Carries and insulates one coil on a tooth of a servo motor's stator.

- Tooth: 5.4 mm wide, in a pack 45 ±0.2 mm long. The bobbin slides on from outside, up to a shoe at radius 23 mm.
- The yoke's inside is at radius 34 mm along the pack.
- Neighbouring coils: the slot's middle planes lie 15° to each side. Keep 0.25 mm off them for insulating tape.
- Coil: 68 turns of wire, 0.60 mm over its enamel.
- Two terminal pins, 0.8 mm thick, 8 mm apart on a line across the tooth, 33 mm from the motor's axis, stand up from the rear end into a circuit board. The board's underside is 7 mm above the pack and needs a support.
- Front end: 7 mm of room beyond the pack.
- Soldering at the pins, varnish and baking; 130 °C in service; 200 V supply.
- 240,000 a year.

Every tenth of plastic takes room from copper, so the walls are about as thin as they will fill: 0.95 mm for the cheeks and about 0.9 mm along the tooth. That leaves a window 7.8 mm long, and 2.5 to 4.5 mm deep as the slot widens, or 27 mm². The wire needs 68 x 0.6² = 24.5 mm² if laid square.

I mould it in PPS-GF40, which flows into such walls and withstands soldering and baking. The mould parts along the tooth's middle plane, and a slide forms the tooth's hole. The hole therefore widens slightly toward the yoke. It is at least 45.7 mm long, so the longest pack still has 0.5 mm.

The cheeks' edges follow the slot's 15° planes. The barrel's corners are rounded at 0.8 mm for the wire.

At the rear, a block holds the pins in holes 2.6 mm deep and 0.01 mm tight. These holes run across both the mould's opening and the first slide, so a second slide forms them from the rear end. A small stand-off between them rises 1 mm to carry the board.

The model, in FreeCAD:

```python
"""Bobbin. x runs out along the tooth from the motor's axis, z to the rear from the middle of the pack."""

import math
import FreeCAD as App
import Part
from FreeCAD import Vector

SLOTS, SHEETS, SHEET_T, VARNISH = 12, 125, 0.35, 0.01
STACK_L = SHEETS * (SHEET_T + VARNISH)
STATOR_D = 74
TOOTH_W = 5.4
SHOE = 23
BOBBIN_WALL, BOBBIN_END, BOBBIN_OUT, BOBBIN_DRAFT = 0.95, 1.3, 32.7, 0.5
TOOTH_PLAY, STACK_PLAY, BARREL_WALL, BARREL_R = 0.12, 0.7, 1, 0.8
COIL_HEAD = 6
COIL_GAP = 0.26
PIN_D = 0.8
PIN_R = 33
PIN_SPAN = 8
PIN_DEPTH = 2.6
PIN_GRIP = 0.01
BOARD_GAP = 1


def outline(points):
    """A closed wire through corners (x, y, z)."""
    corners = [Vector(*p) for p in points]
    return Part.makePolygon(corners + corners[:1])


BARREL_W, BARREL_L = TOOTH_W + 2 * BARREL_WALL, STACK_L + 2 * BOBBIN_END
COIL_IN, COIL_OUT, BOBBIN_TOP = SHOE + BOBBIN_WALL, BOBBIN_OUT - BOBBIN_WALL, STACK_L / 2 + COIL_HEAD


def slot_half_width(x):
    return x * math.tan(math.pi / SLOTS) - COIL_GAP


def tooth_way():
    """The bobbin's hole, a little wider toward the yoke."""
    sections = []
    for x, extra in ((SHOE, 0), (BOBBIN_OUT, 0.17)):
        y = (TOOTH_W + TOOTH_PLAY + extra) / 2
        z = (STACK_L + STACK_PLAY + extra) / 2
        sections.append(outline([(x, -y, -z), (x, y, -z), (x, y, z), (x, -y, z)]))
    return Part.makeLoft(sections, True, True)


def slab(x0, x1, z0, z1, half):
    """A block across the tooth, full size at y = 0 and drafted toward both ends."""
    draft = half * math.tan(math.radians(BOBBIN_DRAFT))
    sections = []
    for y, d in ((-half, draft), (0, 0), (half, draft)):
        sections.append(outline([(x0 + d, y, z0 + d), (x1 - d, y, z0 + d), (x1 - d, y, z1 - d), (x0 + d, y, z1 - d)]))
    return Part.makeLoft(sections, True, True)


way = tooth_way()
wedge = [(x, side * slot_half_width(x), -STACK_L) for x, side in ((SHOE - 1, -1), (STATOR_D / 2, -1), (STATOR_D / 2, 1), (SHOE - 1, 1))]

ends = [(0, BARREL_L / 2 + 0.05), (BARREL_W / 2, BARREL_L / 2), (BARREL_W / 2, -BARREL_L / 2),
        (0, -BARREL_L / 2 - 0.05), (-BARREL_W / 2, -BARREL_L / 2), (-BARREL_W / 2, BARREL_L / 2)]
barrel = Part.Face(outline([(SHOE + 0.4, y, z) for y, z in ends])).extrude(Vector(BOBBIN_OUT - SHOE - 0.8, 0, 0))
corners = [e for e in barrel.Edges if e.BoundBox.XLength > 1 and abs(e.CenterOfMass.y) > 1]
barrel = barrel.makeFillet(BARREL_R, corners)

# The cheeks' edges follow the slot
bobbin = barrel.multiFuse([
    slab(SHOE, COIL_IN, 1.5 - BOBBIN_TOP, BOBBIN_TOP - 1.5, slot_half_width(COIL_IN)),
    slab(COIL_OUT, BOBBIN_OUT, -BOBBIN_TOP, BOBBIN_TOP, slot_half_width(BOBBIN_OUT)),
]).removeSplitter()
bobbin = bobbin.common(Part.Face(outline(wedge)).extrude(Vector(0, 0, 2 * STACK_L)))

# Block for the two pins, and a stand-off for the board
bobbin = bobbin.fuse(slab(COIL_OUT + 0.3, PIN_R + 1.3, BOBBIN_TOP - PIN_DEPTH - 1, BOBBIN_TOP, PIN_SPAN / 2 + 1.3)).removeSplitter()
bobbin = bobbin.fuse(slab(COIL_OUT + 0.6, PIN_R + 0.9, BOBBIN_TOP - 1, BOBBIN_TOP + BOARD_GAP, 1)).removeSplitter()
bobbin = bobbin.cut(way)
for y in (-PIN_SPAN / 2, PIN_SPAN / 2):
    bobbin = bobbin.cut(Part.makeCylinder((PIN_D - PIN_GRIP) / 2, PIN_DEPTH, Vector(PIN_R, y, BOBBIN_TOP - PIN_DEPTH)))

result = bobbin.removeSplitter()
Part.show(result)
```
